This is a folding rotor blade for a 70 g quadcopter, for the two rotors that turn anticlockwise seen from above; each has two blades, so 240,000 a year are needed. It swings freely on a 2.6 mm post, 4.5 mm from the rotor's axis and 3.3 mm high between a plate and a cap, and must clear a 3.6 mm boss on that axis. The rotor is 85 mm across, hovers at 8,300 rpm and reaches 10,000 rpm, where the blade lifts 0.12 N; it has to fly straight out by its own spin, fold back by hand, and put up with hitting furniture.

Spin does the work of a lock. At 10,000 rpm a blade of about 0.3 g, centred some 23 mm from the axis, pulls outward with 0.0003 × 1047² × 0.023 = 7.6 N, which dwarfs the lift. On the 5.2 mm² beside the eye's bore that is only 1.5 MPa.

PA6 is tough enough to bend rather than snap on a chair leg, and it moulds in thin sections. The blade is 38 mm long from its pin, with a chord of up to 9.9 mm. Its pitch falls from about 22 degrees near the root to about 15 further out, where the air meets it faster. It is 0.75 to 0.8 mm thick over most of its length, with blunt edges so that the mould fills.

The eye is 4.6 mm across and clears the boss by 0.4 mm. It is 3.0 mm high on the 3.3 mm post, with a 2.85 mm bore, so it stays free when the cap is tight.

CAD program (CadQuery, mm):

```python
"""Blade A. The origin is on the post's axis, 4.5 mm from the rotor's, at half the eye's height; x runs to the tip and z is up."""

from math import radians, tan
import cadquery as cq

HUB_POST_D = 2.6
EYE_D, EYE_H = 4.6, 3.0
BLADE = [
    (1.6, -1.5, 1.5, -0.3, 0.5, 1.6),
    (4.5, -1.6, 2.5, -0.4, 1.3, 1.1),
    (8, -2.1, 4.0, -0.3, 2.2, 0.9),
    (13, -3.2, 5.3, -0.1, 2.8, 0.8),
    (20, -3.9, 5.7, 0.1, 2.7, 0.8),
    (28, -3.5, 5.4, 0.3, 2.6, 0.75),
    (35, -2.4, 4.8, 0.5, 2.5, 0.75),
    (39, -1.7, 4.3, 0.6, 2.4, 0.75),
]
BLADE_L, CAMBER, TIP_RAKE = 38, 0.07, 18


def blade_section(x, trail, lead, trail_z, lead_z, thick):
    """A cambered plate, thinned toward its edges."""
    middle_y = (trail + lead) / 2
    middle_z = (trail_z + lead_z) / 2 + CAMBER * (lead - trail)
    return (
        cq.Workplane("YZ", origin=(x, 0, 0))
        .moveTo(trail, trail_z - 0.43 * thick)
        .threePointArc((middle_y, middle_z - thick / 2), (lead, lead_z - 0.46 * thick))
        .lineTo(lead, lead_z + 0.46 * thick)
        .threePointArc((middle_y, middle_z + thick / 2), (trail, trail_z + 0.43 * thick))
        .close()
        .val()
    )


def make_blade_a():
    """Turns anticlockwise, seen from above."""
    trail, rake = BLADE[-1][1], tan(radians(TIP_RAKE))
    blade = cq.Workplane(obj=cq.Solid.makeLoft([blade_section(*row) for row in BLADE]))
    tip = (  # raked, and rounded at the trailing edge
        cq.Workplane("XY", origin=(0, 0, -3))
        .polyline([
            (BLADE_L - 3, trail - 1.2),
            (BLADE_L + 0.4, trail + 0.3),
            (BLADE_L + 0.4 - 8 * rake, trail + 8.3),
            (BLADE_L + 4, trail + 8.3),
            (BLADE_L + 4, trail - 1.2),
        ])
        .close()
        .extrude(8)
        .edges(cq.selectors.NearestToPointSelector((BLADE_L + 0.4, trail + 0.3, 1)))
        .fillet(2)
    )
    eye = (
        cq.Workplane("XY", origin=(0, 0, -EYE_H / 2))
        .circle(EYE_D / 2)
        .circle((HUB_POST_D + 0.25) / 2)
        .extrude(EYE_H)
    )
    return blade.cut(tip).union(eye)


result = make_blade_a()
```
